Sheet music stands on two ledges at the foot of a folding desk; this is the right-hand one. Take its inner pivot as datum: a 3 mm rivet fixes its back to the desk's spine. A second 3 mm rivet, 220 mm to the right at the same level, joins it to two strips behind that hold its end up. The rivet heads are 5.5 mm across and lie on the front. The left ledge ends 7.8 mm to the left of the datum and stays down while this one swings up through 90 degrees about its inner pivot. Books up to 20 mm thick must rest on it without sliding off the front, and all of the 2 kg load may lie on this one ledge. The desk is carried about a lot. We need 60,000 a year.

A folded sheet section is stiff where this part needs it, and at this volume a progressive die makes it in one pass: 1 mm mild steel, powder coated.

The back flange is 17.5 mm high and carries the bending. With 20 N in mid-span the moment is 20 x 220 / 4 = 1,100 N mm; the flange alone, with a modulus of 51 mm³, sees 22 MPa.

The shelf has 25 mm of flat depth for the book. It then steps up 2.2 mm at 45 degrees to keep pages from sliding off, and slopes down again to the front edge, 40 mm from the back. Bends have a 1 mm inside radius.

The inner end stops 7.2 mm from the pivot. A square upper corner there would swing out to 8.8 mm and hit the other ledge. Rounded to 5 mm, it never reaches beyond 7.2 mm. The exposed outer corners have 2 mm radii.

CAD program (FreeCAD, mm):

```python
"""Right ledge."""

from math import cos, radians, tan

import FreeCAD as App
import Part
from FreeCAD import Vector

BAR_L, PIVOT_X = 220, 7.5  # between the ledge's two rivets; inner rivet from the desk's middle
LEDGE_T, LEDGE_TOP, LEDGE_DROP, LEDGE_END, LEDGE_GAP = 1, 5, 12.5, 4.5, 0.6
SHELF, LEDGE_DEPTH, LIP_RISE, LIP_CRANK, LIP_FALL, LEDGE_CORNER = 27, 40, 2.2, 45, 2, 2
DESK_HOLE = 3.3
LEDGE_IN = PIVOT_X - LEDGE_GAP / 2  # inner end, from the pivot


def crank_points(start, rise, angle, t):
    """Corners of the middle line of a crank whose first bend begins at start."""
    corner = start + 1.5 * t * tan(radians(angle / 2))
    return [(corner, 0), (corner + rise / tan(radians(angle)), rise)]


def ledge_line():
    """Back flange, shelf, step and lip, in y and z."""
    shelf = LEDGE_T / 2 - LEDGE_DROP
    step = [(shelf + y, z) for z, y in crank_points(SHELF, LIP_RISE, LIP_CRANK, LEDGE_T)]
    return [(LEDGE_TOP, LEDGE_T / 2), (shelf, LEDGE_T / 2), *step, (shelf + LIP_RISE - LIP_FALL, LEDGE_DEPTH)]


def sheet_section(x, line, t):
    """Sheet along a middle line; the inside radius of each bend is one thickness."""
    edges = []
    # up the left side of the line, then back along the other side
    for side in (line, line[::-1]):
        points = [Vector(x, y, z) for y, z in side]
        dirs = [(b - a).normalize() for a, b in zip(points, points[1:])]
        left = [Vector(0, -d.z, d.y) * (t / 2) for d in dirs]

        start = points[0] + left[0]
        if edges:
            edges.append(Part.LineSegment(end, start).toShape())
        end = start
        for i in range(1, len(dirs)):
            half = dirs[i - 1].getAngle(dirs[i]) / 2
            setback = 1.5 * t * tan(half)
            bend_in = points[i] - dirs[i - 1] * setback + left[i - 1]
            bend_out = points[i] + dirs[i] * setback + left[i]
            inward = (dirs[i] - dirs[i - 1]).normalize()
            centre = points[i] + inward * (1.5 * t / cos(half))
            middle = centre - inward * (bend_in - centre).Length
            edges.append(Part.LineSegment(end, bend_in).toShape())
            edges.append(Part.Arc(bend_in, middle, bend_out).toShape())
            end = bend_out
        edges.append(Part.LineSegment(end, points[-1] + left[-1]).toShape())
        end = points[-1] + left[-1]
    edges.append(Part.LineSegment(end, edges[0].Vertexes[0].Point).toShape())
    return Part.Face(Part.Wire(edges))


def edge_at(shape, x, y, z):
    """Edge whose middle is at the point."""
    point = Vector(x, y, z)
    return min(shape.Edges, key=lambda e: e.CenterOfMass.distanceToPoint(point))


line = ledge_line()
outer_x = BAR_L + LEDGE_END
ledge = sheet_section(-LEDGE_IN, line, LEDGE_T).extrude(Vector(LEDGE_IN + outer_x, 0, 0))

ledge = ledge.makeFillet(LEDGE_TOP, [edge_at(ledge, -LEDGE_IN, *line[0])])  # rolls past the other ledge

outer = edge_at(ledge, outer_x, *line[0])
lip_corners = [edge_at(ledge, x, *line[-1]) for x in (-LEDGE_IN, outer_x)]
ledge = ledge.makeFillet(LEDGE_CORNER, [outer, *lip_corners])

for x in (0, BAR_L):
    ledge = ledge.cut(Part.makeCylinder(DESK_HOLE / 2, LEDGE_T, Vector(x, 0, 0)))

result = ledge
Part.show(result)
```
